A lift motor with its gearhead, 2.3 kg together, stands upright on this piece, and belts below it pull sideways with an estimated 300 N. The gearhead's output axis is the datum: its flange is 60 mm square, with a 50 mm pilot 3 mm high and four M5 threads on a 70 mm circle, on the diagonals. Four pillars, tapped M6, carry the piece at the corners of a rectangle 48 mm along the belts and 92 mm across. A 4 mm bulkhead, its near face 39 mm from the axis on the side away from the belts' pull, has two holes for M4 screws, 35 mm to each side and 4 mm below the face of the gearhead's flange. The upper belt's top edge runs 9 mm below that face. The motor must shift 2.5 mm either way to tension the belts. One per vehicle, 300 a year.

The plate must hold the gearhead square and still slide. I use 8 mm S235, 72 x 116 mm, laser-cut. The pilot's seat is then bored to 50 mm, so that the pilot centres the gearhead and takes the belts' pull. The belts' alignment depends on the plate's faces, which must be flat and parallel.

The gearhead's four M5 screws come from below and are countersunk, which keeps the underside clear for the belts. The four M6 holes are slots with 5 mm between their end centres, along the belts' pull.

Setting tension by hand while tightening four screws is awkward, so two M4 screws through the bulkhead draw the plate back. They enter its edge, 35 mm each side of the axis, in threads 13 mm deep. An 8 mm plate leaves 2 mm of steel above and below them. The edge lies 3 mm from the bulkhead in mid-position, so the plate can take its full 2.5 mm. Zinc plating keeps the slots from rusting.

CAD program (CadQuery, mm):

```python
"""Motor plate. Two screws through the bulkhead draw it across the tops of its pillars, and keep the belts tight."""

import cadquery as cq

SERVO_PILOT = 50
SERVO_CIRCLE = 70
PILLAR_PITCH = (48, 92)
MOTOR_PLATE = (72, 116, 8)
TENSION_SLOT = 5
TENSION_PITCH = 70
PITCH = {3: 0.5, 4: 0.7, 5: 0.8, 6: 1, 8: 1.25, 12: 1.75}
CLEAR = {3: 3.4, 4: 4.5, 5: 5.5, 6: 6.6, 8: 9, 12: 13.5}


def blind_threads(plane, places, d, depth):
    """Tapped so deep, and drilled three pitches deeper."""
    thread = cq.Workplane(plane).pushPoints(places).circle(d / 2).extrude(depth)
    drill = cq.Workplane(plane).pushPoints(places).circle(round(d - PITCH[d], 1) / 2).extrude(depth + 3 * PITCH[d])
    return thread.union(drill)


def countersinks(places, d):
    """For ISO 10642 heads."""
    return places.cskHole(CLEAR[d], 2 * 1.12 * d, 90)


long, wide, thick = MOTOR_PLATE
pad = (
    cq.Workplane("XY")
    .rect(long, wide)
    .extrude(-thick)
    .edges("|Z")
    .fillet(6)
    .faces("<Z")
    .workplane(origin=(0, 0, -thick))
    .hole(SERVO_PILOT)
)
pad = countersinks(
    pad.faces("<Z").workplane(origin=(0, 0, -thick)).polarArray(SERVO_CIRCLE / 2, 45, 360, 4), 5
)
pad = pad.cut(
    blind_threads(
        cq.Plane.named("YZ", origin=(-long / 2, 0, -thick / 2)),
        [(TENSION_PITCH / 2, 0), (-TENSION_PITCH / 2, 0)],
        4,
        13,
    )
)
slots = (
    cq.Workplane("XY")
    .rarray(*PILLAR_PITCH, 2, 2)
    .slot2D(TENSION_SLOT + CLEAR[6], CLEAR[6])
    .extrude(-thick)
)

result = pad.cut(slots)
```
